Robot on two wheels, with a loose ball at front and rear. This piece takes the ball's thrust and passes it to the circuit board above. Datum: the board's underside on the ball's vertical axis.

- The ball is steel, 12 mm across, with its centre 8.9 mm below the board on a level floor.
- The tyres must keep the weight on uneven floors, so the ball has to rise 0.8 mm before it bears.
- The ball's housing is open at the top: 12.6 mm across, with two opposite pockets 3.2 mm wide and 1.5 mm deep, reaching 6.75 mm from the axis.
- When the robot is lifted, the piece must stay up against the board.
- Thrust: up to 12 N, with the ball turning against it dry.
- 10,000 a year.

The ball's top is 2.9 mm below the board. Taking off 0.8 mm of free rise leaves 2.1 mm for the cap: a disc 1.5 mm thick and a pad 0.6 mm high in its middle.

The pad is only 2.4 mm across at its tip, which is enough: the ball touches it at its very top, in a spot about 0.5 mm across. Friction there has little lever when the ball spins about the vertical, but the full 6 mm radius when it rolls, and a smaller pad would not change that. With a friction coefficient of about 0.25, a rolling ball therefore drags with at least 3 N under the full 12 N, and with less in proportion under a lighter thrust. Acetal runs dry on steel. Under 12 N a 12 mm ball presses on it with a peak of about 87 MPa, below the roughly 100 MPa at which acetal begins to yield under a ball.

The disc is 12.4 mm across and drops into the housing. Two ears, 3 mm wide and reaching 6.7 mm from the axis, lie in the pockets, so the board above traps the cap and no screw is needed. Thrust goes straight into the board, not through the ears.

One side of the disc is cut to a flat 5.4 mm from the axis. The moulding gate sits there, and its stub stays clear of the housing.

The part in build123d (millimetres):

```python
"""Caster cap. The ball bears on its pad; it lies against the deck at z = 0."""

from build123d import *

DOWN = (Align.CENTER, Align.CENTER, Align.MAX)
TYRE_D = 43
AXLE_Z = TYRE_D / 2
MOTOR_H = 10
PCB_T = 1.6
LOWER_TOP = AXLE_Z - MOTOR_H / 2
LOWER_Z = LOWER_TOP - PCB_T
BALL_D = 12
CUP_D = 15.4
CUP_PLAY = 0.2
CUP_TOP = LOWER_Z - BALL_D / 2
CAP_T, CAP_PAD_D = 1.5, 3
CAP_EARS_L, CAP_EAR_W = 13.4, 3  # the deck clamps the cap's ears into the cup
CAP_FLAT_Y = 5.4  # a flat on its rim keeps the gate's stub off the cup
BALL_LIFT = 0.8  # a ball rises this far before it bears, so that the tyres keep the weight


def across(y):
    """A sketch plane at that y, with x and z as its axes; its normal is -y."""
    return Plane.XZ.offset(-y)


with BuildPart() as cap:
    Cylinder(BALL_D / 2 + CUP_PLAY, CAP_T, align=DOWN)
    chamfer(cap.edges().group_by(Axis.Z)[0], 0.3)
    split(bisect_by=across(CAP_FLAT_Y))
    with BuildSketch():
        Circle(CAP_EARS_L / 2)
        Rectangle(CUP_D, CAP_EAR_W, mode=Mode.INTERSECT)
    extrude(amount=-CAP_T)
    with Locations((0, 0, -CAP_T)):
        Cone(CAP_PAD_D / 2 - 0.3, CAP_PAD_D / 2, CUP_TOP - BALL_D / 2 - CAP_T - BALL_LIFT, align=DOWN)

result = cap.part
```
